To set the working height, a post slides 100 mm up and down through the cap of the evaporator's column and carries the whole head on its upper end. It must not pull out or drop through when the clamp is loosened.

The cap's opening is 32.3 x 24.3 mm with 4.15 mm corners, and guides over 30 mm of height. An M8 hand screw comes in from behind, 22.5 mm above the opening's lower end. Its tip is 8 mm across and may enter the post by 3 mm.

On top sits a pivot block with two M5 screws, 8 mm to either side of the centre, which reach 9 mm into the post. The head pulls with up to 5 N m forward and 7 N m sideways.

With the post right down, its lower end must stay within 107 mm of the opening's lower end, as a carriage lies there. It is wiped with ethanol. We need 1,500 a year.

One section over the full length, at 1,500 a year, points to an aluminium extrusion, sawn to length. It measures 32 x 24 mm, so at nominal size it slides with 0.15 mm on each side. An ordinary extrusion may be 0.3 mm over, though, and at 32.3 mm it would jam. The drawing therefore holds both widths to ±0.1 mm, which leaves 0.1 to 0.2 mm on each side.

The length is 147 mm. Fully raised, the post still fills all 30 mm of the guide; 100 mm is travel, and 17 mm stays above the cap at the lowest setting. Its lower end is then 100 mm below the guide, inside the 107 allowed.

A slot in the back takes the screw's tip. It is 8.5 mm wide, 3 mm deep and 108 mm long, so an 8 mm tip travels exactly 100 mm and the closed ends are the stops. The screw presses on the slot's floor, so its marks never reach the sliding face.

The stops work only while the tip is in the slot. Half a turn frees the post, but after 3 / 1.25 = 2.4 turns the tip of a plain screw is out and the post can be pulled from the cap. So I ask the cap's designer for a neck in the screw's stud, 5.5 mm long and 5 mm across, where its hole has no thread, and for an M4 set screw from the cap's top that stands in this neck without pressing on it, held by thread-locker. That gives the hand screw 5.5 - 4 = 1.5 mm of play. With the post clamped, 1 mm of it should be left for backing out, which is 0.8 turn, and 0.5 mm for tightening, to take up tolerances. Even if all 1.5 mm went to backing out, 1.5 mm of the tip would stay in the slot.

Two M5 threads, 12 mm deep, hold the pivot block. Even through slot and front groove, 5,000 / 2,400 + 7,000 / 3,900 gives only 4 MPa.

CAD program (build123d, mm):

```python
"""Post. z = 0 is its own lower end, and +Y its back.

CAP_Z and POST_Z are heights above the bench, with the post 45 mm above its lowest setting; the cap's opening starts at 228 there.
"""

import math
from build123d import *

PITCH = {3: 0.5, 4: 0.7, 5: 0.8, 6: 1, 8: 1.25, 10: 1.5}
Z = Vector(0, 0, 1)
SIDES = (-1, 1)
CAP_Z = 243
CAP_T = 15
POST_RANGE = (-45, 55)
POST_W = 32  # +-0.1 on the drawing, or it may jam in the cap
POST_D = 24  # +-0.1 too
POST_R = 4
POST_Z = 173
POST_L = 147
POST_SLOT, POST_BOLTS = (8.5, 3), 8


def corners(points):
    """(x, y), (x, y, radius) for a rounded corner, (x, y, xm, ym) for an arc to here: as a chain of (end, arc's middle or None)."""
    chain = []
    for k, p in enumerate(points):
        here = Vector(*p[:2])
        if len(p) == 3:
            a, b = [(Vector(*q[:2]) - here).normalized() for q in (points[k - 1], points[(k + 1) % len(points)])]
            half = math.acos(a.dot(b)) / 2
            reach = p[2] / math.tan(half)
            chain += [(here + a * reach, None), (here + b * reach, here + (a + b).normalized() * (p[2] / math.sin(half) - p[2]))]
        else:
            chain.append((here, Vector(*p[2:]) if len(p) == 4 else None))
    return chain


def outline(points, plane=Plane.XY):
    chain = corners(points)
    edges = [Edge.make_line(a, b) if mid is None else Edge.make_three_point_arc(a, mid, b)
             for (a, _), (b, mid) in zip(chain[-1:] + chain, chain) if (a - b).length > 1e-6]
    face = Face(Wire(edges))
    return plane * (face if face.normal_at().Z > 0 else -face)


def hole(at, along, d, depth, **more):
    return dict(at=list(Vector(at)), along=list(along), d=d, depth=depth, **more)


def tapped(at, along, m, depth):
    return hole(at, along, round(m - PITCH[m], 1), depth + 4 * PITCH[m], tap=m, tap_depth=depth)


def bores(holes):
    """What these holes take away; threads at their major diameter."""
    cuts = []
    for h in holes:
        mouth = Plane(h["at"], z_dir=h["along"])
        for d, depth in (h.get("ream", h["d"]), h["depth"]), (h.get("tap"), h.get("tap_depth")):
            if d:
                cuts.append(Solid.make_cylinder(d / 2, depth + 0.5, mouth.offset(-0.5)))
        if sink := h.get("countersink"):
            cuts.append(Solid.make_cone(sink / 2 + 0.5, 0, sink / 2 + 0.5, mouth.offset(-0.5)))
    return cuts


def post_plan():
    x, y = POST_W / 2, POST_D / 2
    half = [(3.5, 3.5 - y, 1), (5, -y, 1), (x, -y, POST_R), (x, y, POST_R)]
    return half + [(-u, v, r) for u, v, r in half[::-1]]


POST_HOLES = [tapped((a * POST_BOLTS, 0, POST_L), -Z, 5, 12) for a in SIDES]
POST_SLOT_Z = [CAP_Z + CAP_T / 2 - POST_Z - end + a * (POST_SLOT[0] - 8) / 2 for end, a in zip(POST_RANGE, SIDES)]

with BuildPart() as post:
    extrude(outline(post_plan()), POST_L)
    with BuildSketch(Plane.XZ.offset(-POST_D / 2)):
        with Locations((0, sum(POST_SLOT_Z) / 2)):
            SlotCenterToCenter(POST_SLOT_Z[0] - POST_SLOT_Z[1], POST_SLOT[0], rotation=90)
    extrude(amount=POST_SLOT[1], mode=Mode.SUBTRACT)
    add(bores(POST_HOLES), mode=Mode.SUBTRACT)

result = post.part
```
